A thin-walled reducer cup is screwed to its hub through a small boss. This part lies between the screw heads and that boss, and protects it from them.

- Boss face: Ø27.2 outside, bore 11, six Ø5.5 holes on Ø19
- Six M5 × 14 cap screws, heads Ø8.5 and 5 high, tightened to about 7.5 kN each
- The boss is 3.6 thick, and the screws need at least 8 mm of thread in the hub below
- The hub's pilot, Ø10.96, ends 0.6 below the boss face
- A turning shaft end stands 12.8 above the boss face
- Grease all round
- One per robot, 200 robots a year

Directly under the heads, 7.5 kN on a ring of 8.5 by 5.5 mm is about 230 MPa on the boss. A common ring spreads the 45 kN of all six screws over up to 320 mm², or about 140 MPa at best. One ring is also easier to place deep in the cup than six loose washers.

I turn and part it from C45 bar and drill the six 5.5 mm holes in a jig. It takes the boss's own diameter, 27.2, which leaves 1.35 mm outside the holes. The bore is 10; the hub's pilot ends below it, so they don't meet.

The thickness is 2 mm. That leaves 14 − 3.6 − 2 = 8.4 mm of screw in the hub, just over what is asked. The heads end 7 mm above the boss, 5.8 mm short of the turning shaft.

The model, in FreeCAD:

```python
"""Elbow washer ring."""

import math
import FreeCAD as App
import Part
from FreeCAD import Vector

CLEARANCE = {3: 3.4, 4: 4.5, 5: 5.5, 6: 6.6, 8: 9}
EDGE = 0.3  # chamfers
RING_T = 2
ELBOW = dict(boss=27.2, bore=11, boss_pcd=19, boss_screws=6)  # strain wave size 17


def polar(radius, angle):
    return radius * math.cos(math.radians(angle)), radius * math.sin(math.radians(angle))


def circle_of(pcd, count, start=0):
    return [polar(pcd / 2, start + 360 * k / count) for k in range(count)]


def tube(od, bore, length, edge=EDGE):
    body = Part.makeCylinder(od / 2, length).cut(Part.makeCylinder(bore / 2, length))
    return body.makeChamfer(edge, [e for e in body.Edges if isinstance(e.Curve, Part.Circle)])


j = ELBOW

ring = tube(j["boss"], j["bore"] - 1, RING_T)
holes = [Part.makeCylinder(CLEARANCE[5] / 2, RING_T, Vector(x, y, 0))
         for x, y in circle_of(j["boss_pcd"], j["boss_screws"])]

result = ring.cut(holes)
Part.show(result)
```
